Each end of a guarded robot cabinet is closed by this panel, which also holds a window pane. Heights are from the floor and widths from mid-depth. The frame's end face is 770 mm wide, from 60 to 2,052 mm high, with M5 threads in its posts at ±362.8 mm, at 138, 736, 1,334 and 1,932 mm. The roof sheet lies on the frame and begins 21 mm in from that face. The pane is 676 x 936 mm and weighs 3 kg. It hangs inside, held by M4 threads at 0 and ±328 mm, at 994 and 1,910 mm, and at ±328 mm, at 1,452 mm. At one end a trough passes through from 49 to 201 mm rearward, between 1,025 and 1,392 mm. An M6 earth point is needed inside. The hall is dry; 80 a year.

Panel and pane weigh about 18 kg together, so the load is small. What counts is a flat, closed guard that one person can hang. I use 1.9 mm DC01 sheet, laser-cut, folded once and powder-coated.

The top edge folds inward as a 20 mm lip that rests on the frame. It carries the panel while the screws go in, and it ends 1 mm short of the roof sheet, so the two lie side by side. Eight 5.5 mm holes match the posts' threads.

The opening is 636 x 896 mm, which leaves the pane 20 mm of lap all round. It also clears the trough, whose passage starts 21 mm above the sill. The pane's studs are pressed into eight 4 mm holes, so none of the pane's fixings show outside. A 6 mm hole at 300 mm height takes the earth stud. The holes are symmetrical about mid-depth, so the same panel, turned round, fits both ends.

The part in OpenSCAD (millimetres):

```openscad
// Side wall.

$fn = 96;
eps = 0.3;

SHEET = 1.9;
CLEAR_5 = 5.5;

DEPTH = 770;
FRAME_BOTTOM = 60;
FRAME_TOP = 2052;
TUBE = 44.45;
POST_Y = (DEPTH - TUBE) / 2;
HINGE_HEIGHTS = [for (k = [0:3]) 172 + 598 * k];
KNUCKLE = 34;
WALL_SCREWS = [for (z = HINGE_HEIGHTS) z - KNUCKLE];
WALL_LIP = 20;
SIDE_WINDOW = 318;
WINDOW_Z = [1004, 1900];
PANE_LAP = 20;
SIDE_EARTH = [0, 300];

function grid(us, vs) = [for (u = us, v = vs) [u, v]];

function arc(centre, r, from, to, steps = 24) =
    [for (k = [0:steps]) let (a = from + (to - from) * k / steps) centre + r * [cos(a), sin(a)]];

function pane_studs(half) =
    let (edge = half + PANE_LAP / 2)
    concat(
        grid([-edge, 0, edge], [WINDOW_Z[0] - PANE_LAP / 2, WINDOW_Z[1] + PANE_LAP / 2]),
        grid([-edge, edge], [(WINDOW_Z[0] + WINDOW_Z[1]) / 2])
    );

// Holes through the sheet; the points are y and z.
module through(points, d) {
    for (p = points)
        translate([-eps, p[0], p[1]])
            rotate([0, 90, 0])
                cylinder(d = d, h = SHEET + 2 * eps);
}

// Holes that the laser leaves.
module pierced(points, d) {
    through(points, d);
}

// Machined holes.
module drilled(points, d) {
    through(points, d);
}

// Upright sheet with a lip folded towards -x; the bend's inside radius is the sheet's thickness.
module folded_sheet() {
    bend = [-SHEET, FRAME_TOP - SHEET];
    rotate([90, 0, 0])
        linear_extrude(height = DEPTH, center = true)
            polygon(concat(
                [[0, FRAME_BOTTOM], [SHEET, FRAME_BOTTOM]],
                arc(bend, 2 * SHEET, 0, 90),
                [[-WALL_LIP, FRAME_TOP + SHEET], [-WALL_LIP, FRAME_TOP]],
                arc(bend, SHEET, 90, 0)
            ));
}

difference() {
    folded_sheet();
    translate([-1, -SIDE_WINDOW, WINDOW_Z[0]])
        cube([4, 2 * SIDE_WINDOW, WINDOW_Z[1] - WINDOW_Z[0]]);
    pierced(grid([-POST_Y, POST_Y], WALL_SCREWS), CLEAR_5);
    drilled(pane_studs(SIDE_WINDOW), 4);
    drilled([SIDE_EARTH], 6);
}
```
